Job: take the drive from a motor's worm and pass it to two idlers, one on each side, inside a greased toy gearbox.

Measure from the housing's lower thrust face. A fixed 2 mm steel pin is the axis, and the upper thrust face is at 15.55 mm. The worm is acetal, single start, module 0.4 and 20° pressure angle, with a 5 mm pitch diameter; its axis lies 13.9 mm up and 7.55 mm from the pin. It must be geared down 25:1.

The idlers, also of acetal, have 20 teeth of module 0.5 and 20° pressure angle, between heights 0.4 and 3.4 mm, with their axes 7.65 mm from the pin. They lead to 36-tooth gears that must turn 3.6 times slower than this part.

It runs at up to 360 rpm and passes about 15 mN m at stall. Humidity varies. 4,000 a year are needed.

Both sets of teeth belong on one piece, since a joint between them would have to carry the torque. It is moulded in PA6, which runs against acetal without being a like pair.

The ratios ask for 25 teeth at the worm and 10 at the idlers. Ten teeth would be undercut at the root, so the pinion is shifted outward by 0.3 module, which also gives the 7.65 mm centre distance. Its teeth are 0.03 mm thin, to leave room for swelling, and have no draft, so the backlash stays even across the face. About 1 mm of wall remains between root and bore.

The pinion is 4 mm long. Above it a 7.2 mm hub, too wide to pass the idlers' teeth, carries the 2.5 mm wide worm wheel. The bore is 2.1 mm and is formed by a pin from each end. At 15.25 mm overall, the gear has 0.3 mm of float.

The part in CadQuery (millimetres):

```python
"""Cluster gear. Worm wheel and pinion in one; the pinion's teeth are straight, so that its backlash holds across the face

z = 0 is the pinion's free end, 0.15 above the lower thrust face at mid-float.
SEAM, GEAR_Z and MOTOR_Z count from the housing's outer face, 2.65 below that thrust face.
"""

import math
import cadquery as cq

DRAFT = 1
BORE_DRAFT = 0.6
LEAD_IN = 0.3
SEAM = 6.5
MODULE = 0.5
WORM_MODULE = 0.4
PRESSURE_ANGLE = 20
BACKLASH = 0.06
PINION_BACKLASH = 0.03  # room for the nylon to swell
WHEEL_TEETH = 25
PINION_TEETH = 10
PINION_SHIFT = 0.3
GEAR_Z = 2.8
GEAR_LAND = 0.25
PINION_L, CLUSTER_HUB_D, WORM_WHEEL_W = 4, 7.2, 2.5
PIN_D = 2
PIN_RUN = 0.1  # the pinion's contact ratio is 1.3, and 1.07 with the play of both gears on their pins, and of the pins in the housing, taken up
MOTOR_D = 20.1
MOTOR_Z = SEAM + MOTOR_D / 2


def gear_outline(teeth, module=MODULE, shift=0.0, ease=0.0, z=0.0):
    """Involute spur teeth, with one tooth on +x; ease sets the whole outline in, for draft. A shifted pinion leaves most of the backlash to its wheel."""
    pitch, alpha = module * teeth / 2, math.radians(PRESSURE_ANGLE)
    base, root, tip = pitch * math.cos(alpha), pitch + (shift - 1.25) * module, pitch + (shift + 1) * module
    thickness = module * (math.pi / 2 + 2 * shift * math.tan(alpha)) - (PINION_BACKLASH if shift else BACKLASH)

    def involute(r):
        angle = math.acos(min(base / r, 1))
        return math.tan(angle) - angle

    def flank(r, tooth, side):
        half = thickness / (2 * pitch) + involute(pitch) - involute(r)
        angle = 2 * math.pi * tooth / teeth + side * (half - ease / r)
        return (r - ease) * math.cos(angle), (r - ease) * math.sin(angle)

    outline = cq.Workplane("XY", origin=(0, 0, z)).moveTo(*flank(root, 0, -1))
    for k in range(teeth):
        outline = (
            outline.lineTo(*flank(base, k, -1))
            .threePointArc(flank(pitch, k, -1), flank(tip, k, -1))
            .lineTo(*flank(tip, k, 1))
            .threePointArc(flank(pitch, k, 1), flank(base, k, 1))
            .lineTo(*flank(root, k, 1))
        )
        if k < teeth - 1:
            outline = outline.lineTo(*flank(root, k + 1, -1))
    return outline.close()


def drafted_teeth(teeth, module, shift, z, width):
    """A gear that leaves its mould toward +z."""
    ease = width / 2 * math.tan(math.radians(BORE_DRAFT))
    lower = gear_outline(teeth, module, shift, ease, z)
    upper = gear_outline(teeth, module, shift, -ease, z + width)
    return cq.Workplane(obj=cq.Solid.makeLoft([lower.val(), upper.val()], True))


wheel_z = MOTOR_Z - WORM_WHEEL_W / 2 - GEAR_Z
length = wheel_z + WORM_WHEEL_W + GEAR_LAND

pinion = gear_outline(PINION_TEETH, shift=PINION_SHIFT).extrude(PINION_L)
post = (
    cq.Workplane("XY", origin=(0, 0, PINION_L))
    .circle(CLUSTER_HUB_D / 2)
    .extrude(wheel_z - PINION_L, taper=-DRAFT)
)
wheel = drafted_teeth(WHEEL_TEETH, WORM_MODULE, 0, wheel_z, WORM_WHEEL_W)
hub = (
    cq.Workplane("XY", origin=(0, 0, wheel_z))
    .circle(CLUSTER_HUB_D / 2)
    .extrude(WORM_WHEEL_W + GEAR_LAND)
)

# the pin's bore, with a lead-in at both mouths
bore_r = (PIN_D + PIN_RUN) / 2
bore = (
    cq.Workplane("XZ")
    .polyline([
        (0, 0),
        (bore_r + LEAD_IN, 0),
        (bore_r, LEAD_IN),
        (bore_r, length - LEAD_IN),
        (bore_r + LEAD_IN, length),
        (0, length),
    ])
    .close()
    .revolve(360, (0, 0, 0), (0, 1, 0))
)

result = pinion.union(post).union(wheel).union(hub).cut(bore)
```
